We need the lid of a small air box worn on the wrist. Its floor plate is 31 × 62 mm and 1.6 mm thick, with corners rounded to 2 mm at the front and 8 mm at the rear; heights are from the underside of that plate, lengths from the middle of its front edge. Inside, a distributor reaches 11.2 mm. Tubes pass the walls with their axes at 7.5 mm: four of 5 mm at the front, 17.5 mm apart, and at the rear a 6 mm hose 15 mm to one side and a 5 mm tube 19.5 mm to the other. They are in place before the lid goes on. Under each, in line with the wall, a tongue 0.3 mm wider than the tube stands on the floor, up to 5.9 mm, its top hollowed to seat the tube. The rear two, of 4 and 3 mm bore, are pushed over barbs with shanks of 4.4 and 3.5 mm, and half clamps on the floor meet them on these shanks at 23.7 mm. Three 2.2 × 8 mm tapping screws enter from below through pads 3.6 mm high, their heads seated at 2.2 mm. Two stand at 9 mm, 17.5 mm to either side, and one at 25.2 mm, 2 mm toward the side of the 5 mm rear tube. A 27.6 × 58.6 mm label, 0.3 mm thick, goes on top. Sleeves rub over the box, which should stay under 15 mm high; 20,000 a year.

Since the tubes are already in place, their ways through the walls are slots: round above, with 0.2 mm clearance, and open to the rim below. The lid simply drops over them.

It is an ABS moulding with 1.6 mm walls and 1 degree of draft. The roof clears the distributor by 0.2 mm, which makes the box 13 mm high. The top edge is rounded to 0.8 mm for the sleeves, and a 0.3 mm recess sets the label flush so that they cannot lift it.

Three bosses of 4.6 mm hang from the roof down to the floor's pads. Each has a 1.75 mm pilot hole with a lead-in, and the screw goes 6.6 mm into it, its point included. Two half clamps hang beside them, bored 0.1 mm smaller than the rear hoses are when free. Over their barbs the hoses are about 0.3 mm thicker, so the clamps squeeze them by about 0.4 mm as the screws close. They stop 0.4 mm above the hose axis, so the rim closes first. Each side carries a shallow recess, 19 × 7 mm. It is an undercut, so the mould needs a slide at each side.

The model, in CadQuery:

```python
"""Manifold cover."""

import math
import cadquery as cq

DRAFT = 0.7
TUBE_D = 5
HOSE_D = 6
COCK_PITCH = 17.5
BOX_L = 31
BOX_W = 62
BOX_H = 13
BOX_WALL = 1.6
BOX_R = (2, 8)
BOX_EDGE = 0.8
BOX_DRAFT = 1
PORT_Z, INLET_Y, THUMB_Y, SLOT_PLAY = 7.5, -15, 19.5, 0.2
LABEL_T, LABEL_MARGIN, LABEL_PLAY = 0.3, 1.7, 0.3
PLAQUE, PLAQUE_R = (19, 7, 0.4), 1.5  # recess in each side: length, height, depth
SCREWS = ((9, -COCK_PITCH), (9, COCK_PITCH), (25.2, 2))  # driven from below
SCREW_PILOT = 1.75
SCREW_HOLE = 2.5
BOSS_D = 4.6
PAD_TOP = 3.6
INSIDE_R = 0.4
SADDLE_X, SADDLE_T, SADDLE_GAP, SADDLE_PINCH = 23.7, 1.2, 0.4, 0.1  # clamps of the two rear hoses
PORTS_Y = [(k - 1.5) * COCK_PITCH for k in range(4)]
ROOF_Z = BOX_H - BOX_WALL


def box_plan(inset, z):
    plan = (
        cq.Sketch()
        .rect(BOX_L - 2 * inset, BOX_W - 2 * inset)
        .vertices("<X")
        .fillet(max(BOX_R[0] - inset, 0.5))
        .reset()
        .vertices(">X")
        .fillet(max(BOX_R[1] - inset, 0.5))
        .reset()
    )
    return cq.Workplane("XY", origin=(BOX_L / 2, 0, z)).placeSketch(plan)


WALL_PORTS = [(0, y, TUBE_D) for y in PORTS_Y] + [(BOX_L, INLET_Y, HOSE_D), (BOX_L, THUMB_Y, TUBE_D)]
PLAQUE_X, PLAQUE_Z = BOX_R[0] + 1 + PLAQUE[0] / 2, (BOX_H + BOX_WALL) / 2


def wall_slot(x, y, d):
    """The way of a tube through the cover's wall: round above, open to the rim below."""
    r = d / 2 + SLOT_PLAY
    return (
        cq.Workplane("YZ", origin=(x, y, 0))
        .moveTo(-r - 0.15, 0)
        .lineTo(r + 0.15, 0)
        .lineTo(r, PORT_Z)
        .threePointArc((0, PORT_Z + r), (-r, PORT_Z))
        .close()
        .extrude(BOX_WALL + 0.8, both=True)
    )


def saddle(y, d, root):
    """Half of a clamp that stands on the floor or hangs from the roof; the screws close it, and it squeezes the hose behind the crest of its barb."""
    top = PORT_Z + math.copysign(SADDLE_GAP, root - PORT_Z)
    hose = (
        cq.Workplane("YZ", origin=(SADDLE_X, y, PORT_Z))
        .circle((d - SADDLE_PINCH) / 2)
        .extrude(SADDLE_T, both=True)
    )
    return (
        cq.Workplane("XY", origin=(SADDLE_X, y, root))
        .rect(SADDLE_T, d + 2 * SADDLE_T)
        .extrude(top - root, taper=DRAFT)
        .cut(hose)
    )


cover = (
    box_plan(0, BOX_WALL)
    .extrude(BOX_H - BOX_WALL, taper=BOX_DRAFT)
    .faces(">Z")
    .edges()
    .fillet(BOX_EDGE)
)
cover = (
    cover.cut(box_plan(BOX_WALL, BOX_WALL).extrude(BOX_H - 2 * BOX_WALL, taper=BOX_DRAFT))
    .edges(
        cq.selectors.BoxSelector(
            (-1, -BOX_W / 2 - 1, ROOF_Z - 0.1), (BOX_L + 1, BOX_W / 2 + 1, ROOF_Z + 0.1), boundingbox=True
        )
    )
    .fillet(INSIDE_R)
)
cover = cover.cut(box_plan(LABEL_MARGIN - LABEL_PLAY, BOX_H).extrude(-LABEL_T))

for port in WALL_PORTS:
    cover = cover.cut(wall_slot(*port))
for x, y, d in WALL_PORTS:
    if x:
        cover = cover.union(saddle(y, d, ROOF_Z))

for side in (1, -1):
    plaque = (
        cq.Workplane("XY", origin=(PLAQUE_X, side * BOX_W / 2, PLAQUE_Z))
        .box(PLAQUE[0], 2 * (PLAQUE[2] + 0.1), PLAQUE[1])
        .edges("|Y")
        .fillet(PLAQUE_R)
    )
    cover = cover.cut(plaque)

screws = cq.Workplane("XY", origin=(0, 0, PAD_TOP)).pushPoints(SCREWS)
cover = cover.union(screws.circle(BOSS_D / 2).extrude(ROOF_Z - PAD_TOP, taper=-DRAFT))

screws = cq.Workplane("XY", origin=(0, 0, PAD_TOP)).pushPoints(SCREWS)
cover = cover.cut(screws.circle(SCREW_PILOT / 2).extrude(ROOF_Z - PAD_TOP - 0.4, taper=0.5))

# lead-ins
screws = cq.Workplane("XY", origin=(0, 0, PAD_TOP)).pushPoints(SCREWS)
cover = cover.cut(screws.circle(SCREW_HOLE / 2).extrude(0.5, taper=45))

result = cover
```
